The underside of a robot's torso is open round the waist column, and two pieces, front and rear, are to close it; with one robot a week that makes 100 a year. Heights count from the torso cover's lower edge at front and rear; it is about 182 mm wide and 141 deep, and rises 0.7 mm toward the sides: the column is 86 mm across and stands still while torso and closure turn ±90° round it, and in a full bow the front of the thigh comes up to 17 mm below that edge. The only fixing place is an 8 mm plate inside the torso, whose front and rear edges lie 56 mm from the column's axis, with M3 threads 30 mm to either side at 60 mm height; nothing loads the closure but its own weight and a brush of the hand.

The fixing lies 60 mm above the gap to be closed, so each half is a shallow tray hung from two tall tabs. The tabs are 14 mm wide and 6.5 thick and reach up past the plate's edge, where an M3 x 10 screw goes in from outside with its head sunk.

The tray is 15 mm deep, with a 3 mm floor and 3.5 mm walls. Its underside stays 2 mm above the thigh in a full bow. Over the middle 100 mm I raise the underside by another 5 mm, which gives 7 mm there; the floor in this stretch, which also carries the tabs, is 2.5 mm thick. The rim follows the torso's outline and stops 0.3 mm below it at front and rear, and 1 mm at the sides, as the rim is level.

A 90 mm hole leaves 2 mm round the column, so the torso turns without rubbing. Two like halves, 0.8 mm apart, can be fitted round the finished column, before the torso's covers hide their screws.

PA12 powder printing suits the tall tabs on a thin tray, and one file serves front and rear.

The model, in FreeCAD:

```python
"""Waist plate."""

import math
import FreeCAD as App
import Part
from FreeCAD import Vector

ANKLE_Z, SHANK, THIGH = 330, 315, 290
KNEE_Z = ANKLE_Z + SHANK
HIP_Z = KNEE_Z + THIGH
WALL = 2.5
SEAM = 0.2
COLUMN_D = 86
TORSO_Z = 1031


def polar(radius, degrees):
    return radius * math.cos(math.radians(degrees)), radius * math.sin(math.radians(degrees))


def circle_of(diameter, count, start=0):
    return [polar(diameter / 2, start + 360 * k / count) for k in range(count)]


def block(x0, x1, y0, y1, z0, z1):
    return Part.makeBox(x1 - x0, y1 - y0, z1 - z0, Vector(x0, y0, z0))


def evened(rows, count):
    """Rows at even steps, on curves that pass through the given ones without overshooting them."""
    steps = [math.hypot(b[0] - a[0], max(abs(v - u) for u, v in zip(a[1:4], b[1:4]))) for a, b in zip(rows, rows[1:])]
    rates = [[(v - u) / h for u, v in zip(a, b)] for a, b, h in zip(rows, rows[1:], steps)]
    slopes = [rates[0], *([2 * p * q / (p + q) if p * q > 0 else 0 for p, q in zip(a, b)] for a, b in zip(rates, rates[1:])), rates[-1]]
    out = []
    for i in range(count):
        s, k = i * sum(steps) / (count - 1), 0
        while k < len(steps) - 1 and s > steps[k]:
            s, k = s - steps[k], k + 1
        t, h = s / steps[k], steps[k]
        out.append([(1 + 2 * t) * (1 - t) ** 2 * a + t * (1 - t) ** 2 * h * p + t * t * (3 - 2 * t) * b + t * t * (t - 1) * h * q
                    for a, b, p, q in zip(rows[k], rows[k + 1], slopes[k], slopes[k + 1])])
    return out


def flowing(rows, wall=0, count=18, points=24):
    """A smooth body along Z through rows (z, half width, front, back, fullness); with a wall, the room inside it."""
    rows, wires = evened(rows, count), []
    for k, (z, half, front, back, n) in enumerate(rows):
        a, b = rows[max(k - 1, 0)], rows[min(k + 1, count - 1)]
        leans = [math.atan2(way * (b[i] - a[i]), b[0] - a[0]) for i, way in ((1, 1), (2, -1), (3, 1))]
        lift = wall * math.sin(max(leans, key=abs)) ** 3
        flank, fore, aft = ((wall - lift * math.sin(lean)) / math.cos(lean) for lean in leans)
        half, front, back, ring = half - flank, front + fore, back - aft, []
        for c, s in circle_of(2, points, 90):
            reach = (abs(c) ** n + abs(s) ** n) ** (-1 / n)
            ring.append(Vector(half * c * reach, (front + back + (back - front) * s * reach) / 2, z + lift))
        curve = Part.BSplineCurve()
        curve.interpolate(Points=ring, PeriodicFlag=True, Parameters=[float(i) for i in range(points + 1)])
        wires.append(Part.Wire([curve.toShape()]))
    return Part.makeLoft(wires, True, False, False, 8)


CLEARANCE = 3.4
COUNTERBORE = 6.5

M80_SHOULDER = 80 - 16
PLATE_T = 8
WAIST_SEAT = 88
FOOT_Z = HIP_Z + WAIST_SEAT + M80_SHOULDER
FOOT_HALF = 56
WAIST_PLATE_Z = 1016
WAIST_PLATE_SCREWS = [Vector(x, -FOOT_HALF - 4, FOOT_Z + PLATE_T / 2) for x in (-30, 30)]


def arch(wall):
    return block(-COLUMN_D / 2 - 7 - wall, COLUMN_D / 2 + 7 + wall, -99, 99, WAIST_PLATE_Z - 1, WAIST_PLATE_Z + 5 + wall)


def make_waist_plate():
    """One of two like halves, drawn as the front one, toward -y. Here z counts from the floor under the robot: the torso cover's lower edge lies at TORSO_Z, and the column's axis is Z."""
    rows = [(WAIST_PLATE_Z, 82, -61, 61, 3.6), (WAIST_PLATE_Z + 4, 88, -67, 67, 3.6), (TORSO_Z - 0.3, 90, -70, 70, 3.6)]
    plate = flowing(rows, count=6)
    room = flowing([*rows[:2], (TORSO_Z + 5, *rows[2][1:])], 3.5, count=6)
    plate = plate.cut(room.common(block(-99, 99, -99, 99, WAIST_PLATE_Z + 3, TORSO_Z + 1).cut(arch(WALL))))
    plate = plate.cut(Part.makeCylinder((COLUMN_D + 4) / 2, TORSO_Z - WAIST_PLATE_Z, Vector(0, 0, WAIST_PLATE_Z)))
    plate = plate.common(block(-99, 99, -99, -SEAM / 2 - 0.3, WAIST_PLATE_Z - 1, TORSO_Z + 1))
    plate = plate.multiFuse([block(seat.x - 7, seat.x + 7, -FOOT_HALF - 6.5, -FOOT_HALF, WAIST_PLATE_Z + 2.5, FOOT_Z + PLATE_T + 2)
                             for seat in WAIST_PLATE_SCREWS])
    plate = plate.cut(arch(0))
    # Clearance holes and counterbores
    for seat in WAIST_PLATE_SCREWS:
        plate = plate.cut(Part.makeCylinder(CLEARANCE / 2, 4.1, seat, Vector(0, 1, 0)))
        plate = plate.cut(Part.makeCylinder(COUNTERBORE / 2, 3, seat, Vector(0, -1, 0)))
    return plate.removeSplitter()


result = make_waist_plate()
Part.show(result)
```
